- The last piece of a robot arm: it carries the tool and houses a small circuit board. Datum: tool face and axis.
- Tool side: ISO 9409-1-50-4-M6, that is boss 63 mm, pilot 31.5, four M6 on a 50 mm circle at 45°, dowel 6 mm at 0°. The adapter that carries the tool is bolted on here and slides 6.7 mm over the boss.
- Arm side: a spigot 61.96 mm in diameter, 9 long, its shoulder 46 mm behind the face. It has a 5 mm pin at 180° and eight conical seats for M5 cone-point screws, 4 mm in from the shoulder, 45° apart from 22.5°, the first and last 3° nearer 0°.
- The joint before it is 76 mm across; a rubber band 8.5 mm wide covers the screws.
- Inside: a 50 mm board on two M3, on a 41 mm circle at 160° and 340°.
- Side, at 90°: an M8 socket, 22 mm behind the face, held by its own M8x1 neck without a nut.
- Load: 3 kg; 28 N m peak. Splashes. 600 a year.

Nearly every feature is round and the tool face must run true to the arm, so I turn it from 6061-T6 and anodise it.

The outside continues the joint's 76 mm, down to a recess for the band. A 62 mm bore leaves a 7 mm wall, and 6.3 mm in that recess, enough thread for the M5 screws. Their axes sit 4.5 mm inside the rear face, 0.5 mm deeper than the seats, so their cones draw the flange onto the shoulder. A slot takes the pin.

The floor is 13 mm thick. The M6 threads go 9 mm deep and their drill 11 mm, so they stay blind and no milk gets in. Tool screws must suit that depth. The board's M3 threads enter the same floor from inside.

The boss stands 7 mm high, slightly more than the adapter needs. At the side, a 12 mm flat and a hole tapped M8x1 take the socket.

The part in CadQuery (millimetres):

```python
"""Tool flange."""

import cadquery as cq

FLANGE_REACH = 89  # J5 to the tool face
SEAM_GAP = 2
BAND_W = 8.5
BAND_T = 0.7
MOUTH_WALL = 7
COUPLING_SCREW = 5
COUPLING_AT = 4.5
DRIVE_SLOT = (5.02, 7)
SLIP = 0.04
LEAD = 0.5  # lead-in chamfers
PITCH = {3: 0.5, 6: 1}

# the wrist's joint
D = 76  # housing
CENTRE = 41  # z of the branch's axis
SCREWS = 8  # of a coupling
R = D / 2
MOUTH_R = R - MOUTH_WALL
SEAT_R = R - BAND_T  # under the band

FACE_D, FACE_L, FACE_CIRCLE, FACE_PILOT, DOWEL = 63, 7, 50, 31.5, 6  # inside the adapter
DOWEL_SEAT = 6
FACE_THREAD = 9  # depth of their threads
FLANGE_L = FLANGE_REACH - CENTRE - SEAM_GAP
FLANGE_FLOOR = 13
PORT_Z, PORT_FACE = -22, 37  # M8 tool socket, toward +y
TOOL_BOARD_CIRCLE = 41


def coupling():
    """Angles of the radial screws; one pair stands closer, so that a coupling fits one way only."""
    even = [(k + 0.5) * 360 / SCREWS for k in range(SCREWS)]
    return [even[0] - 3, *even[1:-1], even[-1] + 3]


def tapped(places, d, depth):
    """Blind threads, drilled two pitches deeper."""
    thread = places.circle(d / 2).extrude(-depth)
    drill = places.circle((d - PITCH[d]) / 2).extrude(-depth - 2 * PITCH[d])
    return thread.union(drill)


back, boss = -FLANGE_L, (FACE_D - SLIP) / 2
outside = [(SEAT_R, back), (SEAT_R, back + BAND_W), (R, back + BAND_W), (R, -FACE_L - LEAD),
           (R - LEAD, -FACE_L), (boss, -FACE_L), (boss, -LEAD), (boss - LEAD, 0)]
pilot = [(FACE_PILOT / 2 + LEAD, 0), (FACE_PILOT / 2, -LEAD), (FACE_PILOT / 2, -6), (0, -6)]
room = [(0, -FLANGE_FLOOR), (MOUTH_R, -FLANGE_FLOOR), (MOUTH_R, back + LEAD), (MOUTH_R + LEAD, back)]

flange = (
    cq.Workplane("XZ")
    .polyline(outside + pilot + room)
    .close()
    .revolve(360, (0, 0, 0), (0, 1, 0))
)

# radial threads and the drive pin's slot
screw = (
    cq.Workplane("YZ", origin=(SEAT_R + 0.3, 0, back + COUPLING_AT))
    .circle(COUPLING_SCREW / 2)
    .extrude(-MOUTH_WALL)
)
for angle in coupling():
    flange = flange.cut(screw.rotate((0, 0, 0), (0, 0, 1), angle))
slot = (
    cq.Workplane("XY")
    .box(MOUTH_WALL + 4, *DRIVE_SLOT, centered=(True, True, False))
    .translate((MOUTH_WALL / 2 - R, 0, back))
)
flange = flange.cut(slot)

# tool face
face_bolts = cq.Workplane("XY").polarArray(FACE_CIRCLE / 2, 45, 360, 4)
flange = flange.cut(tapped(face_bolts, 6, FACE_THREAD))
dowel = cq.Workplane("XY").center(FACE_CIRCLE / 2, 0).circle(DOWEL / 2).extrude(-DOWEL_SEAT)
flange = flange.cut(dowel)

# tool board, screwed to the floor from inside
inside = cq.Plane(origin=(0, 0, -FLANGE_FLOOR), xDir=(1, 0, 0), normal=(0, 0, -1))
board_screws = cq.Workplane(inside).polarArray(TOOL_BOARD_CIRCLE / 2, 20, 360, 2)
flange = flange.cut(tapped(board_screws, 3, 6.5))

# tool socket
port = cq.Workplane("XZ", origin=(0, PORT_FACE, PORT_Z))
flange = flange.cut(port.circle(12 / 2).extrude(-2))
flange = flange.cut(port.circle(8 / 2).extrude(MOUTH_WALL))

result = flange
```
